- Closes the gap on top of a microscope's base between its arm and its front cover.
- Datum: optical axis x = y = 0, x toward the operator, z from the bench.
- Below: the base's flat ledge at z 108. Two holes in it lead to the control board, so IEC 61010-1 applies.
- Behind: the arm's face at x −156.4. Its outline is 140 wide up to z 151, then 120 wide up to z 163 at its edges and 164 in the middle, and should run on with no step over 1.5 mm.
- In front: the front cover's edge at x −83.8, 140 wide, roof at z 151. Two tongues on it reach back to x −89.8 at |y| 63 to 66.5, with their tops at z 148.5.
- Two pillars with M3 threads at (−113, ±38), tops at z 160.5.
- The stage sweeps above it, down to z 165; its carrier moves just ahead of x −82.
- Hands lean on it; it is wiped with alcohol.
- 600 a year.

The cover has to carry the arm's stepped outline forward to the front cover. Bent from sheet, that would take six bends and leave the corners of the front end open, so it is moulded, in flame-retardant ABS because holes below it lead to the control board.

Slides in the mould form both ends and leave them square. The seams are therefore even: 0.6 mm to the arm and 0.4 mm to the front cover.

The wall is 2.5 mm. That puts the roof's underside on the pillars at z 160.5 and the lower step's underside on the front cover's tongues at z 148.5. It also takes the whole countersink of an M3 head, 1.9 mm deep. The heads must lie flush, since the stage passes 2 mm above.

The roof stands 12 mm higher than the front cover, so a brow closes the front end over that height. Three cross ribs, 6 mm deep, stiffen the roof against a leaning hand. They are at most 1.5 mm thick, so that they don't leave sink marks on top.

CAD program (CadQuery, mm):

```python
"""Saddle cover."""

import math

import cadquery as cq

SIDES = (-1, 1)


def pairs(*points):
    """Each point on the left and on the right of the machine."""
    return [(x, side * y) for x, y in points for side in SIDES]


CLEAR = {3: 3.4}
SEAM = 0.4
HALF, MID_HALF, THROAT_HALF, STEP_R = 80, 70, 60, 3
LEDGE_Z = 108
COVER_Z = 151
SADDLE_Z = 163
JOINT_X, SADDLE_END = -156, -84
COVER_WALL = 2.5
SADDLE_SCREWS = pairs((-113, 38))


def left_and_right(half):
    """An outline from its half at u > 0."""
    return half + [(-u, v) for u, v in reversed(half)]


def saddle_block(inset, start, length):
    """The saddle's section, run along x and rounded at its steps."""
    foot = (MID_HALF + 0.7 - inset, LEDGE_Z - inset)
    corners = [
        (MID_HALF - inset, COVER_Z - inset, STEP_R - inset),
        (THROAT_HALF + 0.2 - inset, COVER_Z - inset, STEP_R + inset),
        (THROAT_HALF - inset, SADDLE_Z - inset, STEP_R - inset),
    ]
    block = (
        cq.Workplane("YZ", origin=(start, 0, 0))
        .polyline(left_and_right([foot] + [(y, z) for y, z, r in corners]))
        .close()
        .extrude(length)
    )
    for y, z, r in corners:
        block = (
            block.edges("|X")
            .filter(lambda e: math.hypot(abs(e.Center().y) - y, e.Center().z - z) < 0.01)
            .fillet(r)
        )
    return block


def saddle_room():
    """The saddle cover's inside; a brow closes its front end above the front cover."""
    brow, roof = SADDLE_END - SEAM - COVER_WALL, SADDLE_Z - COVER_WALL
    brow_block = (
        cq.Workplane("XZ")
        .polyline([
            (brow + 0.3, COVER_Z - COVER_WALL),
            (brow + 30, COVER_Z - COVER_WALL),
            (brow + 30, SADDLE_Z),
            (brow - 3, SADDLE_Z),
            (brow - 3, roof),
            (brow, roof),
        ])
        .close()
        .extrude(HALF, both=True)
        .edges(cq.selectors.NearestToPointSelector((brow, 0, roof)))
        .fillet(0.8)
    )
    return saddle_block(COVER_WALL, JOINT_X - 30, SADDLE_END - JOINT_X + 56).cut(brow_block)


rear, front, roof = JOINT_X + SEAM / 2, SADDLE_END - SEAM / 2, SADDLE_Z - COVER_WALL
part = saddle_block(0, rear, front - rear).cut(saddle_room())

rib_places = (JOINT_X + 8, JOINT_X + 28, SADDLE_END - 16)
for x in rib_places:
    rib = (
        cq.Workplane("XZ")
        .polyline([(x - 0.6, roof - 6), (x + 0.6, roof - 6), (x + 0.75, roof + 1), (x - 0.75, roof + 1)])
        .close()
        .extrude(THROAT_HALF - 2, both=True)
    )
    part = part.union(rib)


def at_rib_root(edge):
    """Whether an edge joins a rib to the roof or the walls; the rib's long free edges do not."""
    c = edge.Center()
    return any(abs(c.x - x) < 1 for x in rib_places) and (c.z > roof - 5.9 or edge.Length() < 2)


part = part.edges().filter(at_rib_root).fillet(0.4)

# Seats for ISO 10642 heads.
part = (
    part.faces(">Z")
    .workplane(origin=(0, 0, SADDLE_Z))
    .pushPoints(SADDLE_SCREWS)
    .cskHole(CLEAR[3], 2.24 * 3, 90)
)

result = part
```
